A driven carrier tape runs under a rubber roller, and a finger could be drawn in with it. The roller hangs between two swinging arms. A part is wanted that bars the way to this nip and also ties the arms together.

Measured from the roller's axis, with "upstream" the side from which the tape comes:

- Roller: 30 mm in diameter, 80 mm long. The tape runs 15 mm below the axis.
- Arms: 8 mm thick, inner faces 82 mm apart. At 22 mm upstream they reach from 6.6 mm below the axis to 13.9 mm above it.
- Thin strips that hold the tape down begin 20 mm upstream. Their tops are 13 mm below the axis, and one of them slides sideways as the track width changes.
- The guard rises and falls with the arms and never touches tyre, tape or strips.
- A hand may lean on it with 80 N.
- 150 pieces a year, for indoor use.

A bar between the arms can do both jobs: its ends set their distance, and its face closes the gap in front of the roller. Its back follows the tyre, so that no second trap opens at its top. Because it rides on the arms, its distance from the roller never changes.

The bar is 82 mm long and 21 mm high, 8 mm thick at the level of the axis and 11.8 mm at the top, milled from 12 mm 6061 and anodised.

- **Place.** Its front stands 26 mm upstream of the axis. Its back is hollowed to a radius of 18 mm about the axis, which leaves 3 mm to the tyre. It goes in between the arms from upstream; from above, its lower edge would rub on the tyre.
- **Height.** It reaches from 10 mm below the axis to 11 mm above. Below it 5 mm stay open for the tape, too low for a finger, and the strips pass with 3 mm to spare.
- **Trap at the top.** The tyre's upstream side runs downward. Behind a flat bar 8 mm thick, the gap narrows from 7.8 mm at the bar's top to 3 mm at the axis, and a fingertip on the roller can be drawn in. The hollow keeps the gap at 3 mm right up to the top edge.
- **Ends.** Two M3 threads in each end, 9 mm apart, keep the bar from turning, as it could on a single screw. The first 4 mm of each hole are opened to 3.4 mm.
- **Strength.** 80 N at mid-length gives 80 × 82 / 4 = 1,640 N·mm. The section's modulus is least at the hollow's upper edge, 198 mm³, which makes 8 MPa.

The part in build123d (millimetres):

```python
"""Nip guard. Ties the roller arms together, and keeps fingers from where the tape runs under the roller.
Origin: midway between the arms, 22 mm upstream of the roller's axis and 6 mm above it; x points upstream, z up."""

from build123d import *

PITCH = {3: 0.5, 4: 0.7, 5: 0.8, 6: 1, 8: 1.25, 12: 1.75}
CLEAR = {3: 3.4, 4: 4.5, 5: 5.5, 6: 6.6}
ROLLER_L = 80
ROLLER_Y = -78
ARM_T = 8
NIP_T = 8  # at the level of the roller's axis, where it is thinnest
NIP_STOCK = 12
NIP_GAP = 3  # to the tyre
ROLLER_D = 30
ROLLER_AT = (-22, -6)  # the roller's axis, as x and z
NIP_Z = (-16, 5)
NIP_SCREWS_Z = (-7.5, 1.5)
ARMS_Y = (ROLLER_Y - 1 - ARM_T / 2, ROLLER_Y + ROLLER_L + 1 + ARM_T / 2)
FRONT = Rot(90, 0, 0)
BACK = Rot(0, 0, 180) * FRONT
SINKING = (Align.CENTER, Align.CENTER, Align.MAX)


def block(x0, x1, y0, y1, z0, z1, mode=Mode.ADD):
    with Locations(((x0 + x1) / 2, (y0 + y1) / 2, (z0 + z1) / 2)):
        Box(abs(x1 - x0), abs(y1 - y0), abs(z1 - z0), mode=mode)


def drill(places, d, depth):
    with Locations(*places):
        Cylinder(d / 2, depth, align=SINKING, mode=Mode.SUBTRACT)


def tap(places, m, depth):
    """Blind threads, with the tap drill three pitches deeper."""
    drill(places, m, depth)
    drill(places, m - PITCH[m], depth + 3 * PITCH[m])


NIP_TAPS = [Pos(0, s * (ARMS_Y[1] - ARMS_Y[0] - ARM_T) / 2, z) * outward for s, outward in ((-1, FRONT), (1, BACK)) for z in NIP_SCREWS_Z]

y = NIP_TAPS[-1].position.Y
with BuildPart() as part:
    block(NIP_T / 2 - NIP_STOCK, NIP_T / 2, -y, y, *NIP_Z)
    drill([Pos(ROLLER_AT[0], y, ROLLER_AT[1]) * BACK], ROLLER_D + 2 * NIP_GAP, 2 * y)  # the back follows the tyre, and leaves no trap at the top
    tap(NIP_TAPS, 3, 13)
    drill(NIP_TAPS, CLEAR[3], 4)

result = part.part
```
